At a robot's shoulder, a shaft comes out through a cast cheek and carries a lever outside. The part wanted here holds the bearing in and the dirt out. Distances are from the cheek's outer face.

- The cheek has a Ø75 bore. The outer ring of a tapered roller bearing sits in it, with its face 10 mm deep. A shim of 0.5 mm goes on that face, to set the bearing.
- The ring pushes outward with about 1.2 kN.
- A Ø52 sleeve turns with the shaft and runs through this part. A bought lip seal, 52 x 68 x 8, rubs on it.
- The lever's hub turns 17 mm outside the cheek. Nothing may touch it, screw heads included.
- Welding spatter, grinding dust.
- 10 a year.

The part is a flange with a short spigot, turned from 6061. The spigot is Ø74.96 and reaches 9.5 mm into the cheek, so that with the 0.5 mm shim it just meets the bearing's outer ring. Peeling the shim sets the bearing, and the cap itself needs no fitting.

A Ø68 bore runs right through and takes the seal. It leaves a ring 3.5 mm thick to press on the bearing. Less its chamfers, that is 1,200 N / 600 mm² = 2 MPa.

The lever decides the flange's thickness. At 8 mm, with M8 cap heads another 8 mm high, the total is 16 mm, which clears the hub by 1. Six screws on Ø100 hold it down. The flange is Ø170, with its outer edge chamfered. The register is turned first, then the holes are drilled.

CAD program (CadQuery, mm):

```python
"""Shoulder cap."""

import cadquery as cq

FIT = 0.04
SHIM = 0.5
CLEARANCE = {3: 3.4, 4: 4.5, 5: 5.5, 6: 6.6, 8: 9, 10: 11, 12: 13.5, 16: 18}

CHEEK_OUT = 210
SHOULDER_BEARING, SHOULDER_BEARING_X = (45, 75, 20), 180
CHEEK_BORE = SHOULDER_BEARING[1]
SHOULDER_CAP_H = 8
SLEEVE_D = 52
BEARING_OUT = SHOULDER_BEARING_X + SHOULDER_BEARING[2]
CAP_D = 170
CAP_SEAL = (SLEEVE_D, 68, 8)
CAP_SPIGOT_H = CHEEK_OUT - BEARING_OUT - SHIM

# Flange
cap = (
    cq.Workplane("XY")
    .circle(CAP_D / 2)
    .extrude(SHOULDER_CAP_H)
    .faces("<Z").edges().chamfer(0.5)
    .faces(">Z").edges().chamfer(1.5)
)

# Spigot
spigot = (
    cq.Workplane("XY")
    .circle((CHEEK_BORE - FIT) / 2)
    .extrude(-CAP_SPIGOT_H)
    .faces("<Z").edges().chamfer(0.5)
)

# Seal bore
cap = (
    cap.union(spigot)
    .faces(">Z").workplane(origin=(0, 0, 0))
    .hole(CAP_SEAL[1])
    .faces("<Z").edges(cq.selectors.RadiusNthSelector(0)).chamfer(0.3)
    .faces(">Z").edges(cq.selectors.RadiusNthSelector(0)).chamfer(1)
)

# Screw holes
result = (
    cap.faces(">Z").workplane(origin=(0, 0, 0))
    .polarArray(100 / 2, 0, 360, 6)
    .hole(CLEARANCE[8])
)
```
